Coins lie on this: the soft floor of a tray with 24 cells, 6 across and 4 deep, on a 54.5 mm pitch about the tray's centre. It is glued to a plywood base.

Five ribs run front to back at 0, ±54.5 and ±109 mm. They are 7 mm wide and have to reach the base to be glued there. Three cross ribs, also 7 mm wide, run left to right at 0 and ±54.5 mm. They lie on top of the pad, 2 mm above the base, and where they cross the ribs there are 7.1 mm wide openings in the ribs' undersides.

The rims' inner faces are 160 mm from the centre at the ends and 105.5 mm at front and back. A 0.25 mm ribbon may come up against them. A tray is one of five in a chest, and we build 200 chests a year.

Twenty-four loose squares would each need placing and gluing straight. One sheet does it in a single go if it stays joined where the ribs allow. They are open underneath at the cross ribs, so I leave bridges 7 mm long there and slot the rest.

That gives 20 slots, 7.1 mm wide and 47.5 mm long. The ones in the front and back rows run out at the sheet's edge, because the ribs go on to the rims. The cross ribs cover the bridges.

The sheet is 2 mm felt, to suit the height under the cross ribs. It measures 319.5 x 210.5 mm, which leaves 0.25 mm at each side for a ribbon. At 1,000 a year with this many slots, a steel-rule die cuts the outline and slots in one stroke.

The model, in OpenSCAD:

```openscad
// Tray pad. The ribs reach through its slots to the base.

$fn = 96;

PADDING = 2;
COLUMNS = 6;
ROWS = 4;
CELL = 47.5;
CORE = 6;
VELVET = 0.5;
LAP_W = 7.1;
RIBBON = 0.25;
STRIP = CORE + 2 * VELVET;
PITCH = CELL + STRIP;
FIELD_L = COLUMNS * PITCH - STRIP;
FIELD_D = ROWS * PITCH - STRIP;
GRID_L = FIELD_L - 2 * RIBBON;  // room for a ribbon between pad and rim
GRID_D = FIELD_D - 2 * RIBBON;

module slots() {
    for (i = [0 : COLUMNS - 2], j = [0 : ROWS - 1])
        translate([(i - (COLUMNS - 2) / 2) * PITCH, (j - (ROWS - 1) / 2) * PITCH])
            square([LAP_W, CELL], center = true);
}

linear_extrude(height = PADDING)
    difference() {
        square([GRID_L, GRID_D], center = true);
        slots();
    }
```
